Inside a robot joint, leads run through a motor shaft that spins at up to 3,000 rpm. A tube that turns slowly with the joint's output must keep them off it. Measure from the tube's output end.

- Output hub: grips the first 4 mm in an 11.96 mm bore and stops the end.
- Two ball bearings, 12 mm bore, at 4.7 to 8.7 mm and 65.2 to 69.2 mm. The tube is slid through both at assembly.
- Encoder magnet: a two-pole ring, 12.08 mm bore, bonded on at 69.5 to 71.7 mm, where the tube ends. Its field must be strong at its outer rim.
- Leads: two of 2.6 mm and a pair of 1.4 mm, side by side. Their plugs, up to 4.6 mm across, are threaded through one at a time.
- The leads twist by up to 178° either way.
- 400 a year.

Mild steel does two jobs here. It guards the leads, and under the magnet ring it closes the magnetic path, which strengthens the field at the rim; aluminium would not.

The bearings set the outside. It is ground to 11.99 mm, so that the tube slides through both 12 mm bores and still presses into the hub with about 0.02 mm of grip. One diameter runs the whole 71.7 mm, so the piece is sawn from tube, ground and chamfered at both ends to enter the bearings.

The bore is 9 mm. The leads lie 6.6 mm wide in it with room to twist, and a 4.6 mm plug still passes beside a 2.6 mm lead. That leaves a wall of 1.5 mm.

The bore's edge at the magnet end has a radius of 0.5 mm, because the leads twist against it by up to 178° either way where they leave. A sharp steel edge could cut their insulation and short the supply. The radius still leaves 0.7 mm of flat end face inside the outer chamfer. At the other end the hub's bore runs on at 9 mm, and deburring is enough.

The part in build123d (millimetres):

```python
"""Large wire tube. Turns with the output and slides in its two bearings: it guards the wires from the motor shaft, and is the back iron of the output's magnet ring.
Its output end lies at z = 3.2, and the tube runs down from there to z = -68.5."""

from collections import namedtuple
from build123d import *

LEAD = 0.3
MOUTH = 0.5  # radius of the bore's edge at the magnet end, where the leads twist against it
SEAT = 0.006  # on the radius: one ring of each bearing is this tight, the other this loose or bonded
SPRING_ROOM = 0.6
TUBE_STOP = 0.8
BRAKE_PILOT = 1
BOARD_GAP = 4
TEN_SCREWS = [a for a in range(0, 360, 30) if a % 180 != 90]
BEARING_WIDTH = 4
FLANGE = 3
TUBE_TOP = 4
Bus = namedtuple("Bus", "name lead plug length amps")
HEAVY = Bus("Heavy", 2.6, 4.6, 16, 30)


class Drive:
    """One size of joint drive. Its fixed parts lie below z = 0, and the reducer's output face stands FLANGE above."""

    def __init__(self, name, **sizes):
        self.name = name
        self.r, self.case_r, self.stator_r, self.wave_r = sizes["r"], sizes["case_r"], sizes["stator_r"], sizes["wave_r"]
        self.out_r, self.shaft_r, self.tube_r, self.bore_r = sizes["out_r"], sizes["shaft_r"], sizes["tube_r"], sizes["bore_r"]
        self.gear, self.lip, self.stack, self.plate = sizes["gear"], sizes["lip"], sizes["stack"], sizes["plate"]
        self.collar_pin, self.brake, self.brake_room = sizes["collar_pin"], sizes["brake"], sizes["brake_room"]
        self.z_gear = -self.gear
        self.z_seat = self.z_gear - self.lip
        self.z_wall = self.z_gear - 3
        self.z_seal = self.z_wall + BEARING_WIDTH + 1
        self.z_wave, self.z_nose = -1.5, -6.3
        self.z_plate, self.z_race = FLANGE - self.plate, self.z_gear + 5
        self.seal_r, self.hub_r = self.shaft_r + 3, self.out_r - 4
        self.groove_r, self.ledge_r = self.wave_r + 1.9, self.hub_r - 1.4
        self.z_stack = self.z_wall - 3
        self.z_cover = self.z_stack - self.stack - 3.5
        self.z_rear = self.z_cover - BEARING_WIDTH + SPRING_ROOM
        self.z_end = self.z_cover - 5.5
        self.z_brake = self.z_end - self.brake_room
        self.z_magnet, self.z_board = self.z_brake - 2.5, self.z_brake - BOARD_GAP
        self.z_rim = self.z_board if self.brake == "pin" else self.z_end - BRAKE_PILOT
        self.spigot_r, self.cover_r, self.cup_r = self.stator_r + 0.5, self.case_r - 0.3, self.case_r - 5.3
        self.pin_r = self.r - self.collar_pin[1] / 2 - 0.2
        self.board_screw_r, self.lead_r, self.solenoid_r = self.case_r - 3, self.cup_r + 2, self.cover_r - 7


LARGE = Drive("Large", size=20, r=35, case_r=28, stator_r=25.5, rotor_r=16.5, wave_r=24.5, spline_r=28.4, out_r=23.8, mount_r=32, out_m=3, mount_m=3, radial_m=2.5, radials=12,
              shaft_r=10, bearing_r=13.5, tube_r=6, inner_r=9, bore_r=4.5, gear=23, lip=4, stack=21, band_r=40, band=6, ring=7, spigot=12, collar_pin=(4, 8), plate=6.5, web=7, roll_web=4,
              ratio=100, watts=264, amps=21, lead=2.2, rated=60, peak=120, speed=180, brake="pin", brake_room=7, seal=4, out_angles=TEN_SCREWS, out_dowels=(45, 270), bus=HEAVY, clip_at=9)


def turned(*corners, at=Location(), mode=Mode.ADD):
    """Revolves corners (radius, z) about Z; a third number chamfers that corner."""
    points = []
    for before, here, after in zip(corners[-1:] + corners[:-1], corners, corners[1:] + corners[:1]):
        p = Vector(here[:2])
        points += [p + (Vector(q[:2]) - p).normalized() * here[2] for q in (before, after)] if len(here) > 2 else [p]
    with BuildSketch(Plane(at * Plane.XZ.location)) as section:
        Polygon(*points, align=None)
    return revolve(section.sketch, Axis(at), mode=mode)


d = LARGE

top, r = TUBE_TOP - TUBE_STOP, d.tube_r - SEAT
with BuildPart() as tube:
    turned((d.bore_r, top), (r, top, LEAD), (r, d.z_magnet, LEAD), (d.bore_r, d.z_magnet))
    fillet(tube.edges().group_by(Axis.Z)[0].sort_by(SortBy.LENGTH)[0], MOUTH)  # the shorter circle on the lower end is the bore's

result = tube.part
```
